The 96-tooth belt pulley at the knee has no edge on its outer side, because its grooves are cut straight through. Design what keeps the belt from walking off there. Take the pulley's outer rim face as datum.

The teeth are 90.9 mm across their tips, and the back of the belt runs at 93.5 mm. Inside the rim is a turned recess of 80 mm diameter, 6.6 mm deep, with lightening holes in its floor. In its middle stands a 35 mm hub, which reaches 4 mm beyond the datum. A second pulley, on the neighbouring axle, begins 4 mm beyond the datum. When the belt is changed it has to come out between the two, and it is 2.4 mm thick. The belt only leans lightly on this edge, at up to 400 rpm. Five a year.

The space beyond the rim sets the thickness. With 4 mm to the next pulley and a 2.4 mm belt to pass, I make the disc 1 mm thick and keep 3 mm open. Its 94 mm outside stands just above the belt's back, so the belt's edge has a wall to run against.

Screws would need heads in that gap, so the ring holds itself. A spigot 2.8 mm long and 80.08 mm across presses into the 80 mm recess. Its wall is only 1.5 mm, which lets it give a little under the 0.08 mm of interference and leaves a 77 mm opening over the lightening holes.

It is turned in 7075. The spigot's end is chamfered to start the press, and so is the disc's rim on the belt's side.

The model, in build123d:

```python
"""Upper flange. z runs outward along the pulley's axis; the datum, the pulley's outer rim face, lies at z = 20."""

import math
from build123d import *

LEAD_IN = 0.3
UPPER_Z = (7, 20, 21)  # teeth from, teeth to, flange to
UPPER_FLANGE = 94
UPPER_RECESS = (35, 80)
RIM_WALL, RIM_DEEP, RIM_TIGHT = 1.5, 2.8, 0.08  # the flange is a ring, pressed into the pulley's recess once the grooves are cut


def broken(profile):
    """A profile of (r, z), where a third number is the chamfer of that corner."""
    points = []
    for k, (r, z, *size) in enumerate(profile):
        for other in (profile[k - 1], profile[(k + 1) % len(profile)]) if size else [None]:
            share = size[0] / math.hypot(other[0] - r, other[1] - z) if size else 0
            points.append((r + (other[0] - r) * share, z + (other[1] - z) * share) if size else (r, z))
    return points


def flange_ring(outside, seat, levels):
    (_, face, top), bore, spigot = levels, seat / 2 - RIM_WALL, (seat + RIM_TIGHT) / 2
    return [(bore, face - RIM_DEEP), (spigot, face - RIM_DEEP, LEAD_IN), (spigot, face), (outside / 2, face, LEAD_IN), (outside / 2, top), (bore, top)]


UPPER_RING = flange_ring(UPPER_FLANGE, UPPER_RECESS[1], UPPER_Z)
profile = UPPER_RING

with BuildPart() as part:
    with BuildSketch(Plane.XZ):
        Polygon(*broken(profile), align=None)
    revolve(axis=Axis.Z)

result = part.part
```
